- Turning plate that carries a conveyor on three pillars. 100 a year, indoors.
- Datum: turning axis; angles from x.
- Below: a steel ring, 192 to 256 mm across, with M8 threads at radius 108.5, every 60 degrees from 0. It has 6 mm dowels at 90 and 210 degrees on the same radius.
- Above: pillars at 30, 150 and 270 degrees. Each has M8 threads at radius 186, and at 294, 20 mm either side of its line.
- Two cables rise at radius 226, 30 degrees, through a 46 x 30 mm window.
- Underneath: a cable cover with M4 screws at radii 82 and 200, 18 mm either side of the 30 degree line; an M5 sensor flag at (220, -96).
- A hand must reach a plug near the axis.
- A loose 1 mm steel facing lies flat on top and lifts off.
- The surrounding opening has radius 344.
- Load: 1.3 kN down on one pillar.

The pillars stand outside the ring, so the plate bends. With 1.3 kN about 130 mm beyond the ring's rim, it sees 169 N m. If only 200 mm of its width works, 8 mm of plate takes 80 MPa, against some 275 MPa yield for 6061-T6. The same thickness in steel would weigh three times as much.

The outline is laser cut at 682 mm, 3 mm clear of the opening. Ring screws are countersunk from above and pillar screws from below, so the facing lies flat and no pillar screw hangs down. Six shallow pockets take magnets for the facing.

One dowel fits a reamed-size hole. The other fits a slot that points at the first, so the angle is fixed while the pitch may vary. These two are milled in one set-up. A 140 mm hole in the middle admits a hand.

The model, in CadQuery:

```python
"""Top plate."""

import math
import cadquery as cq

MAGNET_D, MAGNET_H = 12, 3
TABLE_R = 341
TABLE_T = 8
MAT_MAGNET_R = 300
SLEW_OUTER = 108.5
DOWEL_ANGLES = (90, 210)
DOWEL_SLIP = 6.02
DOWEL_SLOT = (8, 6.06)
HAND_HOLE = 140
DUCT_EARS = (82, 200)
DUCT_SCREW = 18
HOME = (220, -96)
PILLAR_ANGLES = (30, 150, 270)  # the first one carries the cable
PILLAR_WINDOW, PILLAR_WINDOW_R = (46, 30), 226
PILLAR_FOOT = [(186, 0), (294, 20), (294, -20)]
CLEAR = {3: 3.4, 4: 4.5, 5: 5.5, 6: 6.6, 8: 9}
SINK = 0.1
LEAD_IN = 0.5
DOWN, SIDES = (0, 0, -1), (1, -1)


def polar(r, angle, centre=(0, 0)):
    return centre[0] + r * math.cos(math.radians(angle)), centre[1] + r * math.sin(math.radians(angle))


def circle_of(r, count, start=0):
    return [polar(r, start + k * 360 / count) for k in range(count)]


def turned_by(points, angle):
    return [polar(math.hypot(x, y), math.degrees(math.atan2(y, x)) + angle) for x, y in points]


def countersunk(body, plane, points, d):
    """Through holes for ISO 10642 heads."""
    return (
        body.copyWorkplane(cq.Workplane(plane))
        .pushPoints(points)
        .cskHole(CLEAR[d], 2 * (1.12 * d + SINK), 90)
    )


def on_pillars(points):
    return [p for angle in PILLAR_ANGLES for p in turned_by(points, angle)]


DUCT_HOLES = [(r, s * DUCT_SCREW) for r in DUCT_EARS for s in SIDES]
DUCT_SCREWS, MAT_MAGNETS = turned_by(DUCT_HOLES, PILLAR_ANGLES[0]), circle_of(MAT_MAGNET_R, 6)
PLATE_DOWELS = [polar(SLEW_OUTER, a) for a in DOWEL_ANGLES]

TOP = cq.Plane(origin=(0, 0, TABLE_T), xDir=(1, 0, 0), normal=(0, 0, 1))
UNDERSIDE = cq.Plane(origin=(0, 0, 0), xDir=(-1, 0, 0), normal=DOWN)


def dowel_slot(body):
    """It points at the first dowel, so it sets the plate's angle and leaves the dowels' pitch free."""
    return (
        body.copyWorkplane(cq.Workplane(TOP))
        .pushPoints(PLATE_DOWELS[1:])
        .slot2D(*DOWEL_SLOT, angle=sum(DOWEL_ANGLES) / 2 + 90)
        .cutBlind(-TABLE_T)
    )


plate = cq.Workplane("XY").circle(TABLE_R).extrude(TABLE_T)
plate = countersunk(plate, TOP, circle_of(SLEW_OUTER, 6), 8)
plate = plate.pushPoints([(0, 0)]).hole(HAND_HOLE)
plate = countersunk(plate, UNDERSIDE, on_pillars(PILLAR_FOOT), 8)
plate = plate.copyWorkplane(cq.Workplane(TOP)).pushPoints(PLATE_DOWELS[:1]).hole(DOWEL_SLIP)
plate = dowel_slot(plate)
plate = (
    plate.faces("<Z")
    .edges("%CIRCLE")
    .filter(lambda e: any(abs(2 * e.radius() - d) < 0.005 for d in (DOWEL_SLIP, DOWEL_SLOT[1])))
    .chamfer(2 * LEAD_IN)
)
plate = (
    plate.copyWorkplane(cq.Workplane(TOP))
    .pushPoints([HOME])
    .hole(5)  # M5 for the home flag
    .pushPoints(DUCT_SCREWS)
    .hole(4)  # M4 for the cable duct
    .pushPoints(MAT_MAGNETS)
    .hole(MAGNET_D + 0.1, MAGNET_H)
    .pushPoints([polar(PILLAR_WINDOW_R, PILLAR_ANGLES[0])])
    .slot2D(*PILLAR_WINDOW, angle=PILLAR_ANGLES[0])
    .cutBlind(-TABLE_T)
)

result = plate
```
